A sensor mast hangs on the rearmost cross tube of a rail vehicle's frame, and its swaying tries to twist that tube. Design the short member that stops this by tying the tube to the next one forward. Two go in each vehicle, 150 mm either side of the centre line, so 40 a year.

Both cross tubes are 6061 aluminium, 40 wide and 60 high, and their facing sides are 230 mm apart. A flat floor lies on top of them. Underneath, two clips for brake cables are held by 4.8 mm tapping screws, 33 mm ahead of and behind the middle of the gap.

Take 15 kg of mast, 1 m up, jolted at 1 g fore and aft: 75 N m for each member. It lives outdoors, and the chassis is carried by hand.

A member as high as the two tubes carries the twist as push and pull in its top and bottom walls, straight into theirs, and keeps the floor flat. So this is a 230 mm length of 60 × 40 × 3 box section in 6061-T6, sawn square and welded between them.

In bending, 75 N m over a section modulus of 8.8 cm³ is 9 MPa. Strength therefore doesn't set the size; the matching height does.

The bottom wall has two 4 mm pilot holes, 33 mm either side of the middle, into which the clips' tapping screws cut their own thread. With both ends welded shut, these holes are also the only way out for hot air during welding.

The model, in CadQuery:

```python
"""Centre tie. Keeps the mast from twisting the rear tube."""

import cadquery as cq

SIDES = (1, -1)
TAPPING_PILOT = 4
DECK_Y = 770
WAIST_Y = 460
TUBE_W, TUBE_H, TUBE_WALL, TUBE_R = 40, 60, 3, 4
TIE_CLIP_Y = 33
CONSOLE_D = DECK_Y - WAIST_Y


def rounded_bar(length, w, h, radius):
    return cq.Workplane("YZ").rect(w, h).extrude(length / 2, both=True).edges("|X").fillet(radius)


def box_tube(length, w, h):
    """Along X, about its middle."""
    bore = rounded_bar(length, w - 2 * TUBE_WALL, h - 2 * TUBE_WALL, TUBE_R - TUBE_WALL)
    return rounded_bar(length, w, h, TUBE_R).cut(bore)


holes = (
    cq.Workplane("XY", origin=(0, 0, -TUBE_H / 2))
    .pushPoints([(s * TIE_CLIP_Y, 0) for s in SIDES])
    .circle(TAPPING_PILOT / 2)
    .extrude(TUBE_WALL)
)

tube = box_tube(CONSOLE_D - 2 * TUBE_W, TUBE_W, TUBE_H).cut(holes)

result = tube
```
